Returning oil carries air, and the pumps must not draw it straight back in. Put something between the return and the suction of this hydraulic tank.

Inside, the tank is 364 mm long (x), 264 wide (y) and 212 high. From its middle and its floor: the return filter, 66 mm across, hangs at x 120. The suction strainer comes in from the left wall and ends at x -37, 76 mm up. Two drain tubes, 20 mm across, hang from the top at x -118 and x 118 and end 35 mm up. The left one takes the piston pump's case drain and the rod side of the lift cylinder, the right one the wheel motors' case drains, and the hand pump draws through it. Normal oil level is 167 mm up. Return flow reaches 43 L/min. The tank is a folded tray in 3 mm sheet, and a hood with the end walls is lowered into it and seam-welded last. 60 tanks a year.

A low wall across the tank makes the oil rise before it reaches the strainer, and the air leaves at the surface. I put it at x 40, which leaves 45 mm to the filter and 75 to the strainer.

A straight wall would do nothing for the piston pump's case drain, which comes in at x -118, 18 mm beside the strainer. So the wall turns a corner and runs on between the two, to the tank's left wall. This leg stands at y -71, with 7.5 mm to the strainer and 7.5 to the drain tube. The case drain's oil now has to rise over the wall too, as does what the lift cylinder gives back, and no hose has to move. The hand pump draws on the return side, through the tube at x 118, but only over a dead engine, when nothing drains there.

The wall is 140 mm high, so 27 mm of oil stands over it at normal level. Along both legs, 203 and 222 mm, that is about 11,500 mm², and 43 L/min crosses at 0.06 m/s, slow enough for bubbles to rise.

The wall ends 5 mm short of the hood's end wall, which lets the hood come down past it, and lets both sides settle to one level. At the tray's left wall 2 mm are left, so that it drops in. The corners are rounded by 10 mm, which also opens a small passage at the floor for draining.

It carries almost nothing, so it is laser-cut from the same 3 mm DC01 as the tank, bent once and welded to the tray before the hood goes on.

The part in CadQuery (millimetres):

```python
"""Tank baffle. Between return and suction: the oil rises over it, and gives up its air.

Drawn with the wall across the tank on x = 0 and its foot on z = 0; in the tank that wall stands on the floor at x 40."""

import cadquery as cq

TANK = (370, 270, 218)
TANK_SHEET = 3
LEG = (-220, -71)  # where it ends, 2 short of the tank's left wall, and its y, midway between strainer and drain tube

(end, y), t, half = LEG, TANK_SHEET / 2, TANK[1] / 2 - 8

result = (
    cq.Workplane("XY")
    # Seen from above: the leg, the bend, and the wall across the tank
    .polyline([(end, y - t), (t, y - t), (t, half), (-t, half), (-t, y + t), (end, y + t)])
    .close()
    .extrude(140)
    .edges(cq.selectors.NearestToPointSelector((t, y - t, 70)))
    .fillet(2 * TANK_SHEET)
    .edges(cq.selectors.NearestToPointSelector((-t, y + t, 70)))
    .fillet(TANK_SHEET)
    .edges("(<X and |Y) or (>Y and |X)")
    .fillet(10)
)
```
